- Fills the opening where a motor's lead leaves the case, and keeps the lead off the metal edges.
- Lead: round jacket, 2 mm across, running straight out through the case's side.
- Base: aluminium. A pocket, open at the top, will be cut to this part's outline, with its floor 3.2 mm below the seam. It may reach 7 mm in from the side and be 10 mm wide.
- Cover: comes down on the seam and closes the pocket over the outermost 1.4 mm or so.
- The part must not slide out when the lead is moved; a separate sleeve takes the real pull.
- It is threaded on the lead before the plug is fitted.
- Dry rooms, hand-moved lead.
- Yearly quantity: 1,000.

The cover can do the gripping if the rubber stands a little proud. The grommet is 3.7 mm high in a pocket 3.2 mm deep, so closing the case squeezes its outer end by 0.5 mm onto the lead. The bore is 2 mm, the lead's own size.

In plan it is a T. A nose 5 mm wide and 3.5 mm long fills the wall, ending flush with the case. Behind it a flange 9 mm wide and 2.5 mm thick, with round ends, lies across the pocket and cannot follow the lead outward. In all it reaches 6 mm in.

EPDM is soft, ages slowly, and moulds easily. The two-plate mould parts at the middle of the flange, and each half carries part of the pin for the bore, so no loose core is needed.

CAD program (CadQuery, mm):

```python
"""Grommet."""

import cadquery as cq

GROMMET_W, GROMMET_L, GROMMET_H = 5, 3.5, 3.7
GROMMET_FLANGE_W, GROMMET_FLANGE_T = 9, 2.5
CABLE_D = 2

flange = (
    cq.Workplane("XY")
    .slot2D(GROMMET_FLANGE_W, GROMMET_FLANGE_T, 90)
    .extrude(GROMMET_H / 2, both=True)
)
body = cq.Workplane("XY").box(
    GROMMET_FLANGE_T / 2 + GROMMET_L, GROMMET_W, GROMMET_H, centered=(False, True, True)
)

grommet = (
    flange.union(body)
    .faces(">X")
    .workplane(origin=(0, 0, 0))
    .hole(CABLE_D)
)

result = grommet
```
